An output gear in a small servo needs something solid to hit at each end of its travel. Your part is carried by the gear and strikes two fixed plastic ribs.

Take the gear's lower face as zero, with down as negative. The gear is aluminium and has a 1.5 mm through hole, 4.3 mm long, 3.6 mm from its axis. The ribs reach from -2.05 up to -0.15, and each has a hollow of 1 mm radius facing the part. The floor between them is at -2.05, and the gear can sink by 0.15 mm.

At stall the gear drives against the rib with 0.74 N m, which is 206 N at this radius. The part must not work out of its hole under repeated hits. Build rate is 5,000 a year, one in each servo.

206 N on a part this small calls for hardened steel. The push acts about 0.93 mm below the gear, so a 1.51 mm shank sees 206 x 0.93 / 0.34 mm³, or about 560 MPa in bending. Bearing steel at 60 HRC carries that easily.

The head is 2 mm across to bed in the ribs' hollows, and 1.7 mm long. That leaves 0.35 mm over the floor, or 0.2 mm when the gear sinks. Its shoulder seats on the gear's face and sets the depth of the press.

The shank is 4 mm long, so it ends 0.3 mm inside the far face. It is only 0.01 mm over the hole. A knurl does the holding, which avoids a heavy press close to the gear's teeth. The end is chamfered 0.2 mm to start it straight. Heading forms head and shank in one blow from wire, before the knurling and hardening.

The model, in CadQuery:

```python
"""Stop pin. Knurled, and pressed into the output gear up to its head.

The knurl, from 1 to 3 mm behind the head, is not modelled.
Zero is the head's free face, with the shank upwards; the gear's lower face is at 1.7.
"""

import cadquery as cq

BREAK = 0.1  # chamfer on small turned edges
STOP_BORE = 1.5
STOP_PIN_PRESS = 0.01
STOP_PIN_L = 4
STOP_HEAD_D, STOP_HEAD_H = 2, 1.7

result = (
    cq.Workplane("XY")
    .circle(STOP_HEAD_D / 2)
    .extrude(STOP_HEAD_H)
    .faces("<Z")
    .chamfer(BREAK)
    .union(
        cq.Workplane("XY")
        .circle((STOP_BORE + STOP_PIN_PRESS) / 2)
        .extrude(STOP_HEAD_H + STOP_PIN_L)
        .faces(">Z")
        .chamfer(2 * BREAK)
    )
)
```
